Datum: aircraft centre; x along the first arm, the other arms every 60°.

- Job: ties the six arm roots together from above and carries the electronics deck.
- Arm clamps: flat tops, M4 bolts 100 and 160 mm out, 26 mm each side of every arm axis. An M4 screw also enters each clamp on the arm axis, 100 mm out.
- Deck: M3 spacers at (±68, ±46) and (0, 88).
- Below: a round circuit board, 140 mm across, that must lift out with this plate in place.
- Room: body wall 179 mm out on each arm axis; posts 5.5 mm across flats pass at (±45, ±158) and (±138, ±79).
- Load: each arm brings 160 N m, shared as a couple with a second plate 59 mm lower.
- Inside a sealed body, -10 to 40 °C.
- 1,000 a year.

The couple sets the plate's task: 160 N m over 59 mm pushes 2.7 kN toward the centre from each arm. A closed ring balances the six pushes against each other.

I rout it from 3 mm phenolic laminate; a flat outline with round holes needs no tool of its own.

The hatch is 146 mm across, so the 140 mm board passes with 3 mm all round. Between two arms the ring is still 52 mm wide, less 3.4 mm where the deck hole at (0, 88) cuts it. Six equal pushes put 2.7 kN through that section: 2,700 / (48.6 x 3) = 18.5 MPa, before the ring's own bending.

Six tongues reach out to 169 mm, 9 mm past the outer bolts' centres and 10 mm short of the wall. They are 66 mm wide, which takes the bolt pairs and passes between the posts. Between tongues the edge drops back to 125 mm, leaving room for posts and leads. Bolt holes are 4.5 mm and deck holes 3.4 mm, for clearance across many fixings.

The part in CadQuery (millimetres):

```python
"""Upper plate."""

from math import cos, radians, sin
import cadquery as cq

ARM_COUNT = 6
M3_CLEAR, M4_CLEAR = 3.4, 4.5
PLATE_T = 3
CLAMP_BOLT_Y = 26
CLAMP_R = (100, 160)
TONGUE_TIP, TONGUE_ROOT, TONGUE_HALF, STAR_R, HATCH_D = 169, 140, 33, 125, 146  # upper plate; the board lifts out through the hatch
DECK_HOLES = [(sx * 68, sy * 46) for sx in (1, -1) for sy in (1, -1)] + [(0, 88)]


def polar(r, angle):
    return r * cos(radians(angle)), r * sin(radians(angle))


def turned_by(point, angle):
    x, y = point
    return x * cos(radians(angle)) - y * sin(radians(angle)), x * sin(radians(angle)) + y * cos(radians(angle))


ARM_ANGLES = [360 / ARM_COUNT * k for k in range(ARM_COUNT)]
CLAMP_BOLTS = [turned_by((r, s * CLAMP_BOLT_Y), a) for a in ARM_ANGLES for r in CLAMP_R for s in (1, -1)]
STUB_KEYS = [polar(CLAMP_R[0], a) for a in ARM_ANGLES]

tongue = [(TONGUE_ROOT, -TONGUE_HALF), (TONGUE_TIP, -TONGUE_HALF), (TONGUE_TIP, TONGUE_HALF), (TONGUE_ROOT, TONGUE_HALF), polar(STAR_R, 180 / ARM_COUNT)]
plate = (
    cq.Workplane("XY")
    .polyline([turned_by(p, a) for a in ARM_ANGLES for p in tongue])
    .close()
    .extrude(PLATE_T)
    .edges("|Z")
    .fillet(6)
    .faces(">Z")
    .workplane(origin=(0, 0, 0))
    .hole(HATCH_D)
    .pushPoints(CLAMP_BOLTS + STUB_KEYS)
    .hole(M4_CLEAR)
    .pushPoints(DECK_HOLES)
    .hole(M3_CLEAR)
)

result = plate
```
